This piece carries the roof over a robot's spinning laser scanner and, when low furniture pushes the roof, slides 2 mm rearward to press a switch. From the scanner's axis and the deck's top face, the head is 30 mm in radius and scans at 9 mm height; the deck, 3 mm thick, has four fore-and-aft slots 4.8 x 6.7 mm, centred 1 mm behind points at radius 36 mm, 35 degrees to either side of straight right and straight left, the panel round it is open to radius 41.5 mm, and the roof's sockets, 4.5 mm in bore, end at 21.4 mm. Below the deck, through openings, wait a switch lever 37 mm to the right, 1.6 mm behind the axis and 6.3 to 9.5 mm down, and a spring of 3.3 mm inside diameter, 35.5 mm behind and 5.3 mm down, pushing forward with 2 to 3 N; a knock can reach 90 N at 24 mm height, and we need 200,000 a year.

The scanner needs a clear view, so the roof stands on four slim posts, tapering from 5 to 4.3 mm above a flared foot. Taken as plain cantilevers, they see at most 22.5 N × 18.8 mm / 12.3 mm³ = 34 MPa just above the flare. That is too near the yield of ABS, so I mould the piece in polycarbonate.

The posts rise from a ring 4 mm high. Its inner radius of 32.6 mm still clears the head by 0.6 mm after the 2 mm slide, and its outer radius of 39.3 mm clears the panel by 0.2 mm.

Under each post a 4.6 mm boss runs in the deck's slot. It stands 0.1 mm below the deck, so a screw and washer can be tightened on it without clamping the slide. One finger reaches down to the switch lever. A second takes the spring, with a 7 mm tongue inside the coil. That tongue needs a slide in the mould; all else draws straight from a parting at the ring.

The part in OpenSCAD (millimetres):

```openscad
/* Turret base. A dark ring with the four posts between which the laser looks out. Low furniture pushes it back along slots in the deck, onto a switch.
The piece is drawn about the scanner's axis, x to the right and y forward, with z up from the floor: the deck's top face is at z = 77.
TURRET_Y, TURRET_SPRING_Y and the y of TURRET_SWITCH are measured from the robot's middle, 124 in front of that axis. */

$fn = 96;
eps = 0.01;

// degrees, on every moulded wall over 3 high, and on small cases
DRAFT = 0.5;
CASE_DRAFT = 1;
SMALL_PILOT = 1.7;
TOP = 81;  // face of the lid and the panels
DECK = 77;
DECK_UNDER = 74;
TURRET_Y = -124;
TURRET_TOP = 101;
TURRET_POST_R = 36;
TURRET_POSTS = [35, 145, 215, 325];
TURRET_RING = [32.6, 39.3];
TURRET_BOSS_R = 2.3;
TURRET_SWITCH = [41.8, -135.5];
TURRET_SPRING_Y = TURRET_Y - 35.5;
TURRET_SPRING_Z = 71.7;
SWITCH_FREE = 9.9;

inner = TURRET_RING[0];
outer = TURRET_RING[1];
back = TURRET_SPRING_Y - TURRET_Y;
face = TURRET_SWITCH[1] + SWITCH_FREE - TURRET_Y;
boss_end = DECK_UNDER - 0.1;

module at_posts() {
    for (angle = TURRET_POSTS)
        rotate(angle) translate([TURRET_POST_R, 0, 0]) children();
}

module ring() {
    slope = (TOP - DECK) * tan(CASE_DRAFT);
    rotate_extrude($fn = 240)
        polygon([[inner, DECK], [outer, DECK], [outer - slope, TOP], [inner + slope, TOP]]);
}

module post() {
    rotate_extrude()
        polygon([[0, TOP], [3.1, TOP], [2.5, TOP + 1.2], [2.15, TURRET_TOP - 2.6], [0, TURRET_TOP - 2.6]]);
}

module boss() {
    h = DECK - boss_end;
    translate([0, 0, boss_end])
        cylinder(h = h, r1 = TURRET_BOSS_R - h * tan(DRAFT), r2 = TURRET_BOSS_R);
}

module pilot() {
    r = SMALL_PILOT / 2 + 0.05;
    translate([0, 0, boss_end - eps])
        cylinder(h = TOP - boss_end + eps,
                 r1 = r + eps * tan(CASE_DRAFT),
                 r2 = r - (TOP - boss_end) * tan(CASE_DRAFT));
}

// Hangs from the deck's top face down to z, narrowing on its way.
module finger(x0, x1, y0, y1, z) {
    size = [x1 - x0, y1 - y0];
    slope = (DECK - z) * tan(DRAFT);
    translate([(x0 + x1) / 2, (y0 + y1) / 2, DECK])
        mirror([0, 0, 1])
            linear_extrude(height = DECK - z,
                           scale = [1 - 2 * slope / size[0], 1 - 2 * slope / size[1]])
                square(size, center = true);
}

difference() {
    union() {
        ring();
        at_posts() post();
        // bosses that run in the deck, and fingers for the switch and the spring
        at_posts() boss();
        finger(35.5, 39, face, face + 2.6, TURRET_SPRING_Z - 2.9);
        finger(-3, 3, back, back + 2.5, TURRET_SPRING_Z - 2.9);
        translate([-1.3, back - 7, TURRET_SPRING_Z - 0.8]) cube([2.6, 8, 1.6]);
    }
    at_posts() pilot();
}
```
